People read a clock's hours and minutes from this ring, across a room and through a glass cover. The works behind must stay visible through its middle. Fifty are made a year.

Datum: the ring's centre and its rear face; x to the right, y up.

- The minute hand is 43 mm long and the hour hand 34 mm. The hour hand passes 3 mm in front of the rear face.
- Two feet carry the ring at (12, -35) and (-12, 35) mm. Each has a 5 mm shoulder behind the ring and a 2.53 mm spigot to be pressed in, which should not catch the eye.
- A wheel 52.5 mm across turns in the middle.
- A winding key, 10 mm across, is used at (0, -49.8) mm.
- The outside diameter is at least 80 mm.
- It is dusted, and touched when the hands are set.

The key sets the outside. Its edge comes within 44.8 mm of the centre, so the ring stops at 44.25 mm radius, or 88.5 mm across. The 62 mm opening shows the whole wheel, with nearly 5 mm around it.

Marks follow the hands. Sixty minute strokes lie between 42.1 and 43.6 mm, under the tip of the minute hand. Twelve hour strokes run from 32 to 41.5 mm, and the hour hand just reaches them. There are no numerals: one bold stroke for each hour reads at a distance. All are 90° vees, cut with one pointed tool; depths of 0.2 and 0.5 mm make them 0.4 and 1 mm wide.

The ring is 1.5 mm thick brass C360. That leaves 1 mm under the deepest strokes and 1.5 mm to the hour hand. The 2.5 mm holes for the feet fall between hour strokes. After engraving, the strokes are filled with black wax and rubbed down flush, as bare ones would turn as pale as the face. The ring is then silvered for contrast, which leaves the wax black, and varnished against fingers and tarnish.

The model, in CadQuery:

```python
"""Chapter ring."""

import cadquery as cq

DIAL_D = 88.5
DIAL_BORE = 62
DIAL_T = 1.5
DIAL_FEET = [(12, -35), (-12, 35)]
DIAL_RIVET = 2.5
MINUTE_TICK, HOUR_TICK = (42.3, 43.4, 0.2), (32.5, 41, 0.5)  # from, to, depth of the vee; one stroke for each hour


def tick(start, end, depth):
    """An engraved vee with round ends."""
    vee = (
        cq.Workplane("YZ", origin=(start, 0, DIAL_T))
        .polyline([(0, -depth), (depth, 0), (-depth, 0)])
        .close()
        .extrude(end - start)
    )
    for x, side in ((start, depth), (end, -depth)):
        round_end = (
            cq.Workplane("YZ", origin=(x, 0, DIAL_T))
            .polyline([(0, -depth), (side, 0), (0, 0)])
            .close()
            .revolve(180, (0, 0, 0), (0, 1, 0))
        )
        vee = vee.union(round_end)
    return vee.val()


result = (
    cq.Workplane("XY")
    .circle(DIAL_D / 2)
    .circle(DIAL_BORE / 2)
    .pushPoints(DIAL_FEET)
    .circle(DIAL_RIVET / 2)
    .extrude(DIAL_T)
)
for size, count in ((MINUTE_TICK, 60), (HOUR_TICK, 12)):
    stroke = tick(*size)
    result = result.polarArray(0, 0, 360, count).eachpoint(lambda loc: stroke.moved(loc), combine="cut")
```
